Each side of a mobile robot stands on a rocking suspension arm, and this is the pivot that joins arm and frame. The arm is 20 mm thick and carries two plain bushes of 12 mm bore, 9 mm long, with 1 mm flanges on its faces. It hangs between two welded lugs, each 4 mm thick with a 12.2 mm hole; their outer faces are 30.8 mm apart. Up to 1.8 kN acts across the pivot, and a castor on the arm that stands across adds a sideways twist of up to 51 N m. The arm swings 4 degrees each way, on dry indoor floors. A frame plate stands 11.6 mm beyond the inner lug, so the joint is put together from the outside, and it must come apart for service. Yearly need: 800.

A plain pin in double shear suits two lugs and a bushed arm. The twist adds 51/26.8 = 1.9 kN to one lug's 0.9 kN. At 6.9 mm between the middles of lug and bush, that gives 2.8 × 6.9 = 19 N m, or about 115 MPa in a 12 mm pin. C45 stands that.

The shank is 11.96 mm, so it turns freely in the 12 mm bushes. An 18 mm head, 3 mm thick, stops it at the outer lug. At the other end a 9 mm groove takes a spring clip. The groove starts 31.2 mm from the head, 0.4 mm past the inner lug. The tip ends 4.7 mm past the inner lug and stays clear of the frame plate.

Head, shank and groove are turned from bar in one chucking, so they share one axis. The pin is blackened, which is enough indoors and adds almost nothing to the fit.

The model, in CadQuery:

```python
"""Arm pin."""

import cadquery as cq

ARM_T = 20
PIN_D = 12
PIN_PLAY = 0.04
PIN_HEAD = 3
PIN_HEAD_D = 18
BUSH_FLANGE_T = 1
FORK_PLAY = 0.4
CLIP_GROOVE = 9
LUG_T = 4

PIN_R, GROOVE_W, PIN_TIP = (PIN_D - PIN_PLAY) / 2, 1.3, 3
ARM_GRIP = 2 * LUG_T + ARM_T + 2 * BUSH_FLANGE_T + 3 * FORK_PLAY


def clip_end(z, r=PIN_R, groove=CLIP_GROOVE):
    """The end of a pin, with the groove for its clip at z."""
    tip = z + GROOVE_W + PIN_TIP
    return [(r, z), (groove / 2, z), (groove / 2, z + GROOVE_W), (r, z + GROOVE_W), (r, tip - 0.8), (r - 0.8, tip), (0, tip)]


shaft = clip_end(ARM_GRIP)
head = PIN_HEAD_D

pin = (
    cq.Workplane("XZ")
    .polyline([(0, -PIN_HEAD), (head / 2 - 0.5, -PIN_HEAD), (head / 2, 0.5 - PIN_HEAD), (head / 2, 0), (shaft[0][0], 0)] + shaft)
    .close()
    .revolve(360, (0, 0, 0), (0, 1, 0))
)

result = pin
```
